Staff can reach into the space under a plate reader's deck through a 112 mm port in the right wall. Behind that space lie the power supply and mains wiring. A wall must keep the hand away from them and let cooling air through. Positions in mm: x from the middle, y toward the back, z above the bench.
- Port centre at y = -95. Supply's front at y = 111.5.
- Floor's top at z = 11, deck's underside at z = 170.
- Housing walls at x = ±205; the floor's side flanges narrow this to ±203 up to z = 40.
- M4 screws come up through the floor at x = -150, 0 and 150, y = 82, with toothed washers.
- A 60 mm fan in the rear wall, centred at z = 90, moves the air.
- A 2.8 mm signal cable crosses the wall's line, its centre 5.5 mm under the deck.
- The wall must be earthed.
- 200 a year.

The hand must stop where the air goes on, so this is a slotted sheet wall: 2 mm 5052 aluminium, laser cut and bent once.

It is 400 mm wide and reaches up to z = 161. That leaves 3 mm beside the floor's flanges, 5 mm beside the housing and 9 mm under the deck. The signal cable passes through the upper gap; a 12 mm test finger doesn't.

There are 23 upright slots of 70 x 4.5 mm, centred at the fan's height. Together they open 71 cm², against 28 cm² for a 60 mm fan, so the wall hardly throttles it. The webs between them are 7.5 mm wide.

The foot turns toward the port, where the screws are. The wall's rear face is at y = 95, which leaves 16.5 mm to the supply.

The sheet stays bare. Its three screws then earth it without any masking or scraping, and unlike bare steel it won't rust.

The model, in build123d:

```python
"""Mains guard. A slotted wall that keeps a hand in the hatch from the mains wiring and the fan."""

from build123d import *

HALF = 210
WALL = 5
FOOT_H = 9
BASE_T = 2
INNER = HALF - WALL
FLOOR = FOOT_H + BASE_T
BAY_FAN = (120, 90)
VENTS = [(x, -90) for x in range(-132, 133, 12)]
GUARD_Y = 95
GUARD_BOLTS = [(x, 82) for x in (-150, 0, 150)]
CLEAR = {3: 3.4, 4: 4.5, 5: 5.5, 6: 6.6, 8: 8.4}
WAYS = {"+z": (0, 0, 0), "-z": (180, 0, 0), "+x": (0, 90, 0), "-x": (0, -90, 0), "+y": (-90, 0, 0), "-y": (90, 0, 0)}


def at(x, y, z, way="+z", turn=0):
    """A place whose z axis points that way."""
    return Location((x, y, z), WAYS[way]) * Rot(0, 0, turn)


def on(z, points, way="+z"):
    return [at(x, y, z, way) for x, y in points]


def rods(places, d, length):
    """Cylinders that run in from each place, against its z axis."""
    return [place * Solid.make_cylinder(d / 2, length, Plane.XY.offset(-length)) for place in places]


def cut(*tools):
    for tool in tools:
        add(tool, mode=Mode.SUBTRACT)


def make_flange(width, reach, height, t=BASE_T):
    """A strip that runs along +x to x = 0 and is bent up there, at a radius of one thickness."""
    with BuildPart() as flange:
        with BuildSketch(Plane.XZ) as side:
            Polygon((-reach, 0), (0, 0), (0, height), (-t, height), (-t, t), (-reach, t), align=None)
            fillet(side.vertices().sort_by_distance((0, 0, 0))[0], 2 * t)
            fillet(side.vertices().sort_by_distance((-t, t, 0))[0], t)
        extrude(amount=width / 2, both=True)
    return flange.part


with BuildPart() as guard:
    add(at(0, GUARD_Y, FLOOR, turn=90) * make_flange(2 * INNER - 10, 20, 150))
    with BuildSketch(Plane.XZ.offset(-GUARD_Y)), Locations([(x, BAY_FAN[1]) for x, _ in VENTS]):
        SlotOverall(70, 4.5, rotation=90)
    extrude(amount=BASE_T, mode=Mode.SUBTRACT)
    cut(rods(on(FLOOR + BASE_T, GUARD_BOLTS), CLEAR[4], BASE_T))

result = guard.part
```
